The output bearing of a robot's joint drive must be held in its housing without play, yet come out for repair. Design the piece that holds it. Zero is the bearing's rear face; depth counts toward the motor.
- Bearing: crossed rollers, 80 x 96 x 8. Only the outer race, from 88 to 96 mm in diameter, may be touched.
- It rests in front on a shoulder of the aluminium housing. Behind it the housing may be opened up to 99 mm.
- A ring gear, 100 mm outside, begins at depth 5 and goes in afterwards from the same side.
- The gear's carrier, 86 mm across, turns inside.
- Load: 3 kN axially, from the leg's tilting moment at a landing.
- 120 a year.

There is no room for screws between an 86 mm carrier and a 99 mm bore, so the piece is a ring with a thread on its outside, M98 x 1. Turning makes it in one go, and the thread lets it press the race home whatever the tolerances.

It is 4.8 mm thick, which leaves 0.2 mm to the ring gear, so the gear can't push on it. The bore is 89.5 mm: clear of the inner race, and 1.75 mm from the carrier all round.

A plain nose, 96.5 mm wide and 1.7 mm long, reaches past the end of the housing's thread, so the ring meets the race before its thread runs out. About three turns remain. At 3 kN they see some 7 MPa in shear, little for 7075.

Six 2 mm holes take a pin spanner, which reaches down the bore.

A dry thread could turn back under the landings, and a fifth of a turn would give the bearing 0.2 mm of play. So the ring goes in with three drops of low-strength threadlocker on its thread, which the spanner can still break.

CAD program (build123d, mm):

```python
"""Large lock ring. The bearing's rear face is at z = -14, and depth runs toward -z."""

import math
from functools import cache
from typing import NamedTuple
from build123d import *

Z = Vector(0, 0, 1)
CUT = Mode.SUBTRACT
LEAD = 0.4                        # lead-in chamfer of seats and spigots


def polar(r, degrees):
    return r * math.cos(math.radians(degrees)), r * math.sin(math.radians(degrees))


def rod(d, start, way, length):
    return Solid.make_cylinder(d / 2, length, Plane(Vector(start), z_dir=way))


def drill(d, points, way, depth):
    add([rod(d, p, way, depth) for p in points], mode=CUT)


def turned(*corners, at=Plane.XY, mode=Mode.ADD):
    """Revolves corners (diameter, z), or (diameter, z, chamfer), about the plane's axis."""
    points, path = [Vector(c[0] / 2, c[1]) for c in corners], []
    for k, p in enumerate(points):
        edge = (*corners[k], 0)[2]
        path += [p + (q - p).normalized() * edge for q in (points[k - 1], points[(k + 1) % len(points)])] if edge else [p]
    revolve(Face(Wire.make_polygon([at.from_local_coords((p.X, 0, p.Y)) for p in path])), Axis(at.origin, at.z_dir), mode=mode)


class Plug(NamedTuple):
    """A family of latching connectors for power and data. The two families differ in size, so that 72 V can't reach a 24 V driver."""
    name: str
    contacts: str
    width: float
    thickness: float
    mouth: float                  # of a driver's socket, from the module's axis
    flat: float                   # the plug's length up to its boot
    cable: float
    legs: tuple                   # of a socket's two power contacts: half their pitch, and their rows behind the socket's middle


class Module(NamedTuple):
    name: str
    d: float
    length: float
    cap: float                    # the cap's share of the length
    race: tuple                   # crossed-roller bearing: bore, outside, width
    lock: tuple                   # the ring that clamps its outer race: thread, pitch, width
    seal: tuple                   # lip seal: shaft, bore
    spigot: float
    mount: tuple                  # thread, count, pitch circle
    output: tuple                 # thread, pitch circle, pilot, pins
    gear: tuple                   # reducer: outside, depth of its back, sun, sun's bore, length of its two dowels
    stator: tuple                 # outside, bore
    bearings: tuple               # of the rotor: front, rear
    board: str
    grams: tuple                  # crossed rollers, ring gear, carrier, sun, stator, rotor

    @property
    def joint(self):
        return self.cap - self.length

    @property
    def race_back(self):
        return RACE_Z - self.race[2]

    @property
    def gear_front(self):
        return self.race_back - self.lock[2]

    @property
    def plug(self):
        return BOARDS[self.board].plug


class Driver(NamedTuple):
    d: float
    plug: Plug
    phases: tuple                 # where the motor's three leads are soldered in: x, pitch, hole
    pad: tuple                    # the thermal pad under the bridge: x0, x1, half its width


LEG_PLUG = Plug("Leg", "2 x 60 A + 8 signal", 22, 7, 36.5, 19, 10, (2.8, (0, 3.4)))
ARM_PLUG = Plug("Arm", "2 x 30 A + 2 signal", 15, 5.6, 25.5, 8.5, 6, (2.2, (2.5,)))
BOARDS = {"Hip driver": Driver(88, LEG_PLUG, (-20.5, 16, 3), (-31, -8, 21.5)), "Arm driver": Driver(60, ARM_PLUG, (-13.6, 11, 2), (-19, -7.5, 14.5))}
LARGE = Module("Large", 120, 88, 13.5, (80, 96, 8), (98, 1, 5), (85, 92), 98, (5, 8, 109), (6, 54, 30, 6), (100, 40, 14, 8, 14), (96, 44), (6901, 6800), "Hip driver",
               (110, 320, 520, 14, 590, 280))
RACE_Z = -6
NIP = 0.2                         # by so much a race stands proud of its seat, so that it is clamped


def circle_of(count, d, z, first=None):
    return [Vector(*polar(d / 2, (180 / count if first is None else first) + k * 360 / count), z) for k in range(count)]


def lock_thread(m):
    """The lock ring's thread: its root diameter, and where it ends before the race."""
    return round(m.lock[0] - 1.08 * m.lock[1], 1), m.race_back - 1.5 * m.lock[1]


@cache
def make_lock_ring(m):
    """Screwed into the housing with a pin spanner, it clamps the outer race against its shoulder. Low-strength threadlocker keeps it from turning back."""
    (root, thread_end), inside, back = lock_thread(m), sum(m.race[:2]) / 2 + 1.5, m.gear_front + NIP
    with BuildPart() as ring:
        turned((inside, m.race_back), (root - 0.4, m.race_back), (root - 0.4, thread_end - NIP), (m.lock[0], thread_end - NIP, LEAD), (m.lock[0], back), (inside, back))
        drill(2, circle_of(6, (inside + root) / 2, back), Z, m.lock[2])
    return ring.part


result = make_lock_ring(LARGE)
```
